- Long side of a small robot's electronics box. It carries a drive wheel's bearing, a gearmotor and an armrest post.
- Datum: x forward from the axle, z up from the floor.
- It stands in a rebate of the box floor whose bottom is at z 26. Its ends enter rebates of the end walls, with bottoms at x −30 and 89. The seat rests on top at z 72.
- Bearing: 17.9 mm spigot at (0, 50), from outside.
- Gearmotor: flat on the inner face, two M3 screws at x 20.5, z 41.25 and 58.75.
- Post block: glued outside at x 53 to 67, z 56 to 70, with 3 mm pins at x 57.5, z 59.5 and 66.5.
- Loads: 46 N up at the wheel, 34 mm outside the outer face; 57 N down at the post; 0.08 N m from the motor.
- Used on the left and on the right; 20 a year.

If all the features are plain through holes, one drawing serves left and right: only the face that looks outward changes. So I keep pockets out of it and let floor and end walls carry the rebates.

It is a 119 × 46 mm rectangle routed from 3 mm PVC, which cements to the other panels and needs no tool. Outline and holes are cut in one clamping, so bearing and motor holes stay true to each other.

The bearing hole is 18 mm, a close fit on the spigot, because the wheel's 46 × 34 = 1,564 N mm enters the sheet here. The motor holes are 3.4 mm for M3, so the motor can settle on the axle before its screws are tightened. The two pin holes are 3.1 mm for glued 3 mm pins, which place the post block and help its glue carry the armrest.

The part in build123d (millimetres):

```python
"""Side wall, drawn as it lies on the router: x is forward from the axle, y is the height above the floor (the brief's z), z the sheet's thickness."""

from build123d import *

SHEET = 3
BOX_REAR = -32
BOX_FRONT = 91
CLEAR, WALL_H = 24, 45
FLOOR = CLEAR + SHEET
BOX_TOP = FLOOR + WALL_H
INNER_REAR = BOX_REAR + SHEET
INNER_FRONT = BOX_FRONT - SHEET
REBATE = 1
WALL_FOOT = FLOOR - REBATE
M3_HOLE = 3.4
DOWEL_HOLE = 3.1
WHEEL_D = 100
AXLE_Z = WHEEL_D / 2
BUSH_SEAT = 18
TT_HX = 20.5
TT_HY = 17.5
BLOCK = 14
BLOCK_X = 53
BLOCK_Z = 63
POST_W = 9
POST_X = BLOCK_X + POST_W / 2
PITCH = 2.54


def row(middle, way, count, pitch=PITCH):
    """Places in a straight line about their middle."""
    return [(middle[0] + way[0] * pitch * (k - (count - 1) / 2), middle[1] + way[1] * pitch * (k - (count - 1) / 2)) for k in range(count)]


POST_DOWELS = row((POST_X, BLOCK_Z), (0, 1), 2, BLOCK / 2)
MOTOR_SCREWS = row((TT_HX, AXLE_Z), (0, 1), 2, TT_HY)

with BuildPart() as wall:
    with BuildSketch():
        with Locations((INNER_REAR - REBATE, WALL_FOOT)):
            Rectangle(INNER_FRONT - INNER_REAR + 2 * REBATE, BOX_TOP - WALL_FOOT, align=Align.MIN)
    extrude(amount=SHEET)
    with Locations((0, AXLE_Z)):
        Hole(BUSH_SEAT / 2)
    with Locations(*MOTOR_SCREWS):
        Hole(M3_HOLE / 2)
    with Locations(*POST_DOWELS):
        Hole(DOWEL_HOLE / 2)

result = wall.part
```
